- Carries the magnet that tells a servo drive where the rotor's poles are. Stations run rearward from the end face of the hub ahead of it.
- Shaft: 15.98 across, ends at 12, M5 thread in its end. A key 5 wide and 10 long, centred at 5.5, stands 2 proud.
- One M5 screw, head 8.5 across, must clamp this part and the hub against the shaft's shoulder.
- Magnet: ring 44 × 28 × 2, bonded, front face at 14.5. A flat in its bore, 12 from the axis, must line up with the key.
- A fixed steel plate, 10.5 to 11.5, has a 26 hole.
- Sensor board's face at 18.5. A 16 hole in the board lets the screw's head, 5 high, through.
- 4800 rpm. 5,000 a year.

An angle error here shifts the moment at which the drive changes phases, so the key and the magnet's flat have to agree. I mill the keyway and a matching flat on the magnet's pilot in line with each other. The keyway is 5.02 wide; 0.02 mm of play at the key is about 0.13°. The magnet has more: the 0.04 mm glue gap all round lets it shift until 0.08 mm is open at its flat, and so turn about 0.6° each way, so it must be held with its flat against the pilot's while the glue sets.

The body is turned from free-cutting steel, which also closes the flux behind the magnet. A neck 23 across passes the fixed plate with 1.5 mm all round. Its wall is only 3.5, so the keyway goes right through it. Behind the plate a 44 mm disc, 2 thick, backs the whole magnet and leaves 2 mm from magnet to board.

The bore is 13 deep and the shaft reaches 12, so the screw pulls on the 2.5 mm end wall and clamps the hub, and the shaft's end never bottoms first.

CAD program (build123d, mm):

```python
"""Position rotor. z = 0 is the hub's end face; sizes that end in _Z are measured from the motor's flange face."""

from build123d import *

LEAD_IN = 0.5
STUB_D = 16
TAIL_Z = 259
TAIL_KEY_W = 5
TAIL_KEY_L = 10
TAIL_KEYWAY_W, TAIL_KEYWAY_L = TAIL_KEY_W + 0.02, TAIL_KEY_L + 1
HUB_END_Z = 247
DISC_D = 44
DISC_T = 2
DISC_NECK_D = 23
DISC_Z = 259.5
DISC_PILOT_D = 28
DISC_FLAT_R = 12
GLUE_GAP = 0.04  # between the pilot and the magnet's bore


def outline(corners):
    """A face through corners (x, y) or (x, y, radius)."""
    with BuildSketch() as sketch:
        Polygon(*[c[:2] for c in corners], align=None)
        for x, y, radius in (c for c in corners if len(c) > 2):
            fillet(sketch.vertices().sort_by_distance((x, y))[0], radius)
    return sketch.sketch


def half_section(corners):
    """The face (radius, z) that a round piece is revolved from."""
    return Plane.XZ * outline(corners)


def position_rotor_contour():
    """The position rotor's outside (radius, z): neck, disc and the magnet's pilot."""
    neck, disc, pilot, front = DISC_NECK_D / 2, DISC_D / 2, DISC_PILOT_D / 2 - GLUE_GAP, DISC_Z - HUB_END_Z
    back = front + DISC_T
    return [(neck - LEAD_IN, 0), (neck, LEAD_IN), (neck, front), (disc, front), (disc, back), (pilot, back), (pilot, back + 0.7), (pilot - 0.3, back + 1)]


bore, depth, contour = STUB_D / 2, TAIL_Z - HUB_END_Z + 1, position_rotor_contour()
with BuildPart() as rotor:
    revolve(half_section([(bore, LEAD_IN), (bore + LEAD_IN, 0), *contour, (5.5 / 2, contour[-1][1]), (5.5 / 2, depth), (bore, depth)]), Axis.Z)
    # Keyway through the neck's wall, and in line with it the flat that clocks the magnet
    with BuildSketch():
        Rectangle(DISC_NECK_D, TAIL_KEYWAY_W, align=(Align.MAX, Align.CENTER))
    extrude(amount=TAIL_KEYWAY_L, mode=Mode.SUBTRACT)
    with BuildSketch(Plane.XY.offset(DISC_Z + DISC_T - HUB_END_Z)):
        with Locations((GLUE_GAP - DISC_FLAT_R, 0)):
            Rectangle(DISC_D, DISC_D, align=(Align.MAX, Align.CENTER))
    extrude(amount=DISC_T, mode=Mode.SUBTRACT)

result = rotor.part
```
